The bowl is the cooled, wet chamber in which a centrifuge's rotor spins. Spills and condensate collect in it, and users wipe it with 70% ethanol.

Datum: rotor axis; z = 0 at the top of the bowl's rim.
- Rotor: 197 mm diameter, its rim's lowest point at z -71.5.
- The motor stands below and must lift out through the floor; its flange is 164 mm across. A rubber diaphragm, held by a 4 mm band clamp, will close the opening and needs an upright edge of 182 mm diameter to grip.
- 50 mL of liquid must stay away from that opening even if the drain is blocked.
- Rim: flat for a rubber seal from 300 to 312 mm diameter.
- Four turns of 8 mm copper tube are soldered round the outside, inside a 324 mm steel cylinder with insulation.
- Drain, 8 mm, at (-104, 0); temperature probe, 8 mm, at (-60, -85).
- 2,000 a year.

Liquid, ethanol and soldered copper point to stainless steel, and a seamless wall to deep drawing. I use 304, 1 mm thick. Before the floor is pierced, the surface equals a blank of about 440 mm, 1.6 times the 270 mm bowl, which is a moderate draw.

The bowl is 91.5 mm deep, with 16 mm radius at the floor and 6 mm at the rim; both help the metal flow and are easy to wipe. The flange reaches 312 mm and is flat under the seal. Outside, the tube and insulation have 26 mm to the cylinder.

In the floor a collar is drawn back up: 182 mm across and 9 mm high, turning inward to a 170 mm hole. The motor passes with 3 mm a side, and the diaphragm's clamp has an upright wall to squeeze. Behind the collar the floor can hold about 240 mL. It is flat, so a last film of water stays and has to be wiped up. Drain and probe get 8.1 mm holes.

CAD program (build123d, mm):

```python
"""Bowl. Here z = 0 lies on the rotor axis 211.5 mm below the top of the rim, the brief's datum."""

from build123d import *

BOWL_R, BOWL_T, BOWL_FLOOR, BOWL_TOP, BOWL_RIM = 135, 1, 120, 211.5, 156
BOWL_HOLE, COLLAR_R, COLLAR_TOP = 170, 91, 129  # the motor and its mounts come out through the hole
DRAIN, PROBE, DRAIN_D, PROBE_D = (-104, 0), (-60, -85), 8, 8


def outline(*corners):
    """A face through corners (u, v) or (u, v, radius)."""
    with BuildSketch() as s:
        Polygon(*[c[:2] for c in corners], align=None)
        for u, v, r in (c for c in corners if len(c) == 3):
            fillet(s.vertices().sort_by_distance((u, v, 0))[0], r)
    return s.sketch


def turned(*corners):
    """A body of revolution about Z from corners (r, z) or (r, z, radius)."""
    with BuildPart() as p:
        with BuildSketch(Plane.XZ):
            add(outline(*corners))
        revolve(axis=Axis.Z)
    return p.part


def bowl_side(out):
    """The bowl's inside (0) or outside (BOWL_T), from the collar round the motor to the flange."""
    return [(COLLAR_R - out, COLLAR_TOP - out, 3.5 - out), (COLLAR_R - out, BOWL_FLOOR - out, 2.5 + out), (BOWL_R + out, BOWL_FLOOR - out, 16 + out), (BOWL_R + out, BOWL_TOP - out, 6 - out)]


r = BOWL_HOLE / 2
with BuildPart() as p:
    add(turned((r, COLLAR_TOP), *bowl_side(0), (BOWL_RIM, BOWL_TOP), (BOWL_RIM, BOWL_TOP - BOWL_T), *reversed(bowl_side(BOWL_T)), (r, COLLAR_TOP - BOWL_T)))
    for at, d in ((DRAIN, DRAIN_D + 0.1), (PROBE, PROBE_D + 0.1)):
        with Locations((*at, BOWL_FLOOR)):
            Hole(d / 2)

result = p.part
```
